Two of these join the track frames of a crawler and carry the machine on top; 240 a year.

Heights are from the floor, widths from the machine's middle. The frames' inner walls stand at 645 either side, flat up to 350, with a roof at 372. The beam is welded to them, and its length must set that distance. The machine's feet, 100 wide, are welded to its top at 445, within 500 of the middle. Below 250 the space must stay clear. Over each end lies a cap plate at 33 degrees, which meets the roof 728 from the middle. Under it two welded cheeks carry the beam's sides on over the roof.

Each beam takes 39 kN, at worst in the middle, with the tracks 1,540 apart. A track pushed outward adds 18 kN m. We cannot notch long sections.

Bending comes first: 39 x 1.54 / 4 = 15 kN m from the payload, plus 18 from the side push. A 150 square tube with 10 mm walls in S355 has a section modulus of about 232 cm³, so it sees 143 MPa, well under 355.

With its top at 445 the tube's underside is at 295, 45 above the clear space. Its corners have a 16 radius, which leaves a flat 118 wide for feet of 100.

It is one piece, sawn square at 1,290. The ends butt on both frames' flat walls from 295 to 350, the lowest 55 of their height, so the saw cut sets the distance between them. Above that the welded cheeks and the cap join the beam to the roof, so no notch is needed.

The cap's slope crosses the top corner of each end, so that corner is ground to 33 degrees, 29 along the top and 19 down. The flat top still reaches 615 from the middle, beyond the feet.

The model, in CadQuery:

```python
"""Crossbeam. One tube from frame to frame; its square ends set the gauge.

x runs across from the machine's middle; z = 0 is the tube's axis, 370 above the floor.
"""

from math import radians, tan
import cadquery as cq

GAUGE = 1540
FRAME_W = 250
FRAME_TOP = 372
BEAM, BEAM_WALL, BEAM_R, BEAM_Z = 150, 10, 16, 370
INNER_WALL = (GAUGE - FRAME_W) / 2
BEAM_TOE, BEAM_SLOPE = 728, 33  # the slope, carried on past the tube's end by the cap, meets the frame's top at BEAM_TOE
ROOF_Z = FRAME_TOP - BEAM_Z


crest = BEAM_TOE - (BEAM - ROOF_Z) / tan(radians(BEAM_SLOPE))
bore = (
    cq.Workplane("XY")
    .box(2 * INNER_WALL, BEAM - 2 * BEAM_WALL, BEAM - 2 * BEAM_WALL)
    .edges("|X")
    .fillet(BEAM_R - BEAM_WALL)
)
part = cq.Workplane("XY").box(2 * INNER_WALL, BEAM, BEAM).edges("|X").fillet(BEAM_R).cut(bore)
for side in (-1, 1):
    part = part.cut(
        cq.Workplane("XZ")
        .polyline([(side * crest, BEAM), (side * BEAM_TOE, ROOF_Z), (side * BEAM_TOE, BEAM)])
        .close()
        .extrude(BEAM, both=True)
    )

result = part
```
